A toothed belt runs along one side of a robot's forked upper arm. It needs a lid against spatter, dust and fingers.

Coordinates in mm: x along the arm, z up, y outward from the arm's milled face. The wrist axis is at x 640, z 0.

- Arm outline (x, z, corner radius): 206, −4, 30; 410, −4, 500; 692, 66, 50; 692, −44, 50; 400, −95, 500; 206, −103, 30.
- M4 threads, 8 deep, at (296, −9.5), (400, −7), (494, 11), (592, 35.5), (684, 16), (602, −54), (502, −71.5), (410, −87), (306, −93.5), (211.5, −52).
- Belt and pulleys, at (339, −57) and (640, 0), stand up to y 11.5.
- The arm swings among fixtures, so nothing should snag.
- It comes off for belt service. 2,000 a year.

The lid is a shallow tray, nearly half a metre long, with a curved outline and ten screw seats. Sand-cast A356 gives that shape in one light piece and stands up to spatter. Only the joint face and the holes are machined.

It is 17 mm high with a 4 mm roof, so the ceiling is at 13 mm and clears the pulley by 1.5 mm. The sides have 4° of draft for the pattern, and the outer edge is rounded to 5 mm so that it slides off fixtures.

The screws sit low. Each has an open scallop in the side wall, with its seat 6 mm above the face, so an M4 × 12 screw puts 6 mm into the arm's thread and its head stays within the lid's height. Inside, metal is left round each hole to back up the scallop. The rim follows the arm's outline, and the raised part steps in by 1.5 mm.

The part in CadQuery (millimetres):

```python
"""B belt cover. It stands on y = 0 and rises toward -y: what the brief counts outward is negative here."""

import cadquery as cq

PRONG = [(206, -4, 30), (410, -4, 500), (692, 66, 50), (692, -44, 50), (400, -95, 500), (206, -103, 30)]  # x, z, corner radius
PRONG_SCREWS = [(296, -9.5), (400, -7), (494, 11), (592, 35.5), (684, 16), (602, -54), (502, -71.5), (410, -87), (306, -93.5), (211.5, -52)]
LID_HIGH, LID_WALL, LID_SEAT, LID_RIM = 17, 4, 6, 1.5
SCREW_CLEAR = 4.5
DRAFT = 4
BELOW = 1.5  # the cast shape starts this far below the machined foot


def outline():
    """The rim of the cover as a wire, with x and z as its coordinates."""
    points = [(x, z) for x, z, _ in PRONG]
    sketch = cq.Sketch().polygon([*points, points[0]])
    for x, z, corner in PRONG:
        sketch = sketch.vertices(cq.NearestToPointSelector((x, z, 0))).fillet(corner).reset()
    return sketch.wires().val()


rim = outline()


def slab(high, edge, inset=0):
    """The outline raised to a height, with draft and a rounded edge at its end."""
    plane = cq.Plane.named("XZ", (0, BELOW, 0))
    profile = cq.Workplane(plane).add(rim.moved(plane.location)).toPending()
    if inset:
        profile = profile.offset2D(-inset)
    return profile.extrude(high + BELOW, taper=DRAFT).faces("<Y").edges().fillet(edge)


def outward(x, z):
    """The way from a screw to the nearest point of the rim."""
    screw = cq.Vector(x, z, 0)
    edge = min(rim.Edges(), key=lambda e: e.distance(cq.Vertex.makeVertex(x, z, 0)))
    if edge.geomType() == "CIRCLE":
        center = edge.arcCenter()
        nearest = center + (screw - center).normalized() * edge.radius()
    else:
        start, along = edge.startPoint(), edge.tangentAt(0)
        nearest = start + along * (screw - start).dot(along)
    way = nearest - screw
    return (way.x, 0, way.y)


def lid_body():
    body = slab(LID_SEAT - 1, edge=0.8).union(slab(LID_HIGH, edge=5, inset=LID_RIM))
    for x, z in PRONG_SCREWS:  # a scallop for each screw head
        plane = cq.Plane(origin=(x, -LID_SEAT, z), xDir=outward(x, z), normal=(0, -1, 0))
        scallop = cq.Workplane(plane).pushPoints([(6, 0)]).slot2D(12 + 10, 10).extrude(LID_HIGH, taper=-4)
        body = body.cut(scallop)
    return body


def lid_room():
    room = slab(LID_HIGH - LID_WALL, edge=2, inset=LID_WALL + LID_RIM)
    for x, z in PRONG_SCREWS:
        boss = cq.Solid.makeCone(7.5, 9, LID_HIGH + 2, cq.Vector(x, 2, z), cq.Vector(0, -1, 0))
        room = room.cut(cq.Workplane(obj=boss))
    return room


# Machining: the foot at y = 0 and the screw holes
foot = cq.Workplane("XY").box(560, 4, 240).translate((450, 2, -20))
holes = cq.Workplane("XZ").pushPoints(PRONG_SCREWS).circle(SCREW_CLEAR / 2).extrude(LID_SEAT + 1.5)

result = lid_body().cut(lid_room()).cut(foot).cut(holes)
```
